Behind two side grilles of the robot's plastic front sit a fan and a speaker. One part must hold either of them and keep tyre spray out, so we need 80 a year.

The grille is in an upright, flat wall: eight level slots, each 48 mm long and 4 mm high, at 8.5 mm pitch. Fan and speaker are both 40 mm square, centred on the grille, with four 2.9 mm tapping screws on a 32 mm square. The fan's air passage is 37 mm across, and a 1 mm foam filter of the fan's size is clamped under it.

The front tyre throws water up from below and behind. Whatever gets through the slots has to find its own way out again. The load is only the fan or speaker, up to 30 g, with the shaking of the road.

The slats stand close in front of a back plate, and the hollows between them won't draw from a simple mould. Printed in nylon powder, it is one piece without a tool.

A 1.2 mm slat starts at the lower edge of each slot but the lowest and rises inward at 45° for 6 mm. The slot is 4 mm high, so the slat hides it with 2 mm to spare. Only spray that rises at more than about 18° gets over it. But the tyre's spray does rise, and at 45° it would fly straight between such slats to the fan's filter or the speaker. So each slat turns down at its tip and falls inward at 45° for another 6 mm. The flattest spray that clears the tip would be 8 mm above the slot's lower edge where the slat ends, but the slat above reaches down to 6.8 mm there and stops it. Steeper spray hits that slat sooner. What drips off the slats' inner ends falls down a 4 mm gap in front of the back. The lowest slot has no slat, and water runs out there. It lies 9 mm below the fan's passage.

The frame is 18 mm deep with 2.5 mm walls, whose front edge is bonded round the grille. A 2 mm back carries the fan or speaker over a 37 mm hole. Four 6.4 mm bosses have 2.3 mm blind holes, 10 mm deep, so the screws don't open a path for water.

The part in FreeCAD (millimetres):

```python
"""Vent frame. A louvre bonded behind a grille; carries the speaker on the right, and the filter and the outlet fan on the left"""

import math
import FreeCAD as App
import Part
from FreeCAD import Vector

SLOTS = 8
SLOT_PITCH = 8.5
SLOT = (48, 4)
FAN_PITCH = 32
VENT_DEPTH = 18
SLAT = 1.2
SLAT_RISE = 6
LOUVRE_WALL = 2.5


def oblong(u, v, w, h, r, depth):
    """A block centred on (u, v), from z = 0 up, with its upright edges rounded."""
    block = Part.makeBox(w, h, depth, Vector(u - w / 2, v - h / 2, 0))
    return block.makeFillet(r, [e for e in block.Edges if e.BoundBox.ZLength > depth / 2])


def holes(d, places, reach=10):
    """Cutters for holes that go down from the places, reach deep."""
    return [Part.makeCylinder(d / 2, reach, place, Vector(0, 0, -1)) for place in places]


def grid(at, u_pitch, v_pitch):
    return [at + Vector(a * u_pitch / 2, b * v_pitch / 2, 0) for a in (-1, 1) for b in (-1, 1)]


def louvre(length, count, depth, back=0):
    """A frame behind a grille, y up and z inward. Behind each slot a slat rises and falls again, which stops spray from below; the lowest has none, so that what gets past runs out there."""
    sills = [(k - (count - 1) / 2) * SLOT_PITCH - SLOT[1] / 2 for k in range(count)]
    low, high, under = sills[0], sills[-1] + SLAT_RISE + 2.5, SLAT * math.sqrt(2)
    frame = oblong(0, (low + high) / 2, length + 2 * LOUVRE_WALL, high - low + 2 * LOUVRE_WALL, 4, depth)
    frame = frame.cut(oblong(0, (low + high) / 2, length, high - low, 2, depth - back))
    profile = [(-under, 0), (0, 0), (SLAT_RISE, SLAT_RISE), (0, 2 * SLAT_RISE), (-under, 2 * SLAT_RISE), (SLAT_RISE - under, SLAT_RISE), (-under, 0)]
    slats = []
    for sill in sills[1:]:
        wire = Part.makePolygon([Vector(-length / 2 - 1, sill + y, z) for y, z in profile])
        slats.append(Part.Face(wire).extrude(Vector(length + 2, 0, 0)))
    return frame.fuse(slats).removeSplitter()


frame = louvre(SLOT[0], SLOTS, VENT_DEPTH, 2)
fan = Vector(0, 0, VENT_DEPTH)
screws = grid(fan, FAN_PITCH, FAN_PITCH)
frame = frame.fuse([Part.makeCylinder(3.2, VENT_DEPTH, place, Vector(0, 0, -1)) for place in screws]).removeSplitter()
frame = frame.cut(holes(37, [fan], 2) + holes(2.3, screws, 10))

result = frame.removeSplitter()
Part.show(result)
```
